- Padded belt that anchors a back-assist harness at the waist and supports the lumbar region.
- Datum: middle of the back, midway between the four screws; x round the body, mm.
- Sewn to a spine plate 170 wide. Four screw heads, 5.5 across and 2.4 high, stand toward the wearer at (±73, ±17).
- Hip straps sewn on at x ±114 pull up with 240 N each at most. A seat strap, sewn inside the belt's front corners, holds it down.
- Front buckle: its middle 34 below the datum. Its 38 mm straps are sewn to the belt's ends, which must stay at least 67 apart.
- A switch unit's clip grips the right side: room for 5.1 thick and 58.9 from edge to edge.
- Waists from 75 to 90 cm.
- 500 a year, worn in the rain.

The smallest waist sets the length. At 653 mm, with a 76 mm gap for the buckle, the belt closes to about 730 mm round; the straps do the rest.

I cut it flat from 5 mm faced foam. That buries the screw heads, which get 7 mm holes, and it fits the clip. One die makes the outline and the holes.

The belt is 60 mm high at the sides. Over the lumbar region the upper edge rises, to 104 mm in all, so the plate behind bears on more of the back. From the hips forward the belt slopes down at 17 degrees until it is 34 mm lower, level with the buckle. Cutting the slope into the pattern lets the belt lie flat on the hips; a straight one would have to twist. Measured square to the slope it is 57.4 mm high, so the clip still closes round it.

CAD program (CadQuery, mm):

```python
"""Waist belt."""

import math
import cadquery as cq

SIDES = (1, -1)  # right, left
POD_FOOT = 780
PLATE_T = 2
PAD_T = 5
CROSS_Y = -180  # middle of the four screws, measured from POD_FOOT
CROSS_SCREWS = [(a * 73, b * 17) for a in SIDES for b in SIDES]
HIP_X, WAIST_Y, WAIST_GAP = 132, 132, 38  # outside of the waist belt's side; middle of its front and half the gap there
WAIST_R = (10, 36)  # behind, in front
WAIST_BACK_Z, WAIST_FRONT_Z, WAIST_H, WAIST_DROOP = 600, 566, 60, 17
LUMBAR_PEAK = (50, 674)


def tan(degrees):
    return math.tan(math.radians(degrees))


def mirrored(half):
    """The corners of a whole outline, from those of its right half."""
    return [*half, *[(-x, *rest) for x, *rest in reversed(half)]]


def outline(corners, thick):
    """A sheet from corners (x, y, radius), with its middle layer on z = 0."""
    sheet = cq.Workplane("XY", origin=(0, 0, -thick / 2)).polyline([c[:2] for c in corners]).close().extrude(thick)
    for x, y, radius in corners:
        if radius:
            sheet = sheet.edges(cq.selectors.NearestToPointSelector((x, y, 0))).fillet(radius)
    return sheet


def allowance(angle, radius, thick):
    return math.radians(abs(angle)) * (radius + thick / 2)


def corners(thick, runs, radii):
    """Square folds along +X between straight runs that are measured corner to corner, and the length of it all."""
    folds, x = [], 0
    for run, radius in zip(runs, radii):
        x += run - radius - thick / 2
        folds.append((x, radius))
        x += allowance(90, radius, thick) - radius - thick / 2
    return folds, x + runs[-1]


def panel(flat, start, end):
    """The part of the pattern between two lines across it."""
    slab = cq.Workplane("XY").box(end - start, 3000, 3000).translate(((start + end) / 2, 0, 0))
    return flat.intersect(slab).val()


def bend(flat, thick, x, radius, place):
    """A square fold that starts at x, and the place of what follows it."""
    long, centre = allowance(90, radius, thick), radius + thick / 2
    steps = round(90 / 12)

    def swing(f):
        return place * cq.Location((x, 0, centre)) * cq.Location((0, 0, 0), (0, 1, 0), -90 * f)

    sections = []
    for k in range(steps + 1):
        s = x + long * k / steps
        across = flat.val().intersect(cq.Edge.makeLine(cq.Vector(s, -1500, 0), cq.Vector(s, 1500, 0)))
        ys = [v.Y for v in across.Vertices()]
        a, b = min(ys), max(ys)
        low, high = -centre - thick / 2, -centre + thick / 2
        section = cq.Wire.makePolygon(
            [cq.Vector(0, a, low), cq.Vector(0, b, low), cq.Vector(0, b, high), cq.Vector(0, a, high)], close=True
        )
        sections.append(section.moved(swing(k / steps)))
    return cq.Solid.makeLoft(sections), swing(1) * cq.Location((-x - long, 0, -centre))


# X round the waist from the spine, Y down, Z toward the wearer; its sides droop toward the front.
mid, back = HIP_X - PAD_T / 2, PLATE_T + PAD_T / 2
folds, long = corners(PAD_T, (mid, WAIST_Y - back, mid - WAIST_GAP), WAIST_R)
side, drop, half = folds[0][0] + allowance(90, WAIST_R[0], PAD_T), WAIST_BACK_Z - WAIST_FRONT_Z, WAIST_H / 2
level = side + drop / tan(WAIST_DROOP)
lower = [(side + 2, half, 0), (level, half + drop, 60), (long, half + drop, 14)]
upper = [
    (long, drop - half, 14),
    (level, drop - half, 60),
    (side + 2, -half, 0),
    (folds[0][0] + 4, -half, 40),
    (LUMBAR_PEAK[0], WAIST_BACK_Z - LUMBAR_PEAK[1], 20),
]
flat = (
    outline(mirrored(lower + upper), PAD_T)
    .faces(">Z")
    .workplane(origin=(0, 0, 0))
    .pushPoints([(x, WAIST_BACK_Z - POD_FOOT - CROSS_Y - y) for x, y in CROSS_SCREWS])
    .hole(7)
)

# The pattern as it hangs, with its middle layer on z = 0 at the origin.
middle = panel(flat, -folds[0][0], folds[0][0])
right, place = [], cq.Location()
for (x, radius), end in zip(folds, (folds[1][0], long + 1)):
    fold, place = bend(flat, PAD_T, x, radius, place)
    right += [fold, panel(flat, x + allowance(90, radius, PAD_T), end).moved(place)]
left = [part.mirror("YZ") for part in right]

result = cq.Workplane(obj=middle.fuse(*right, *left, tol=1e-3).clean())
```
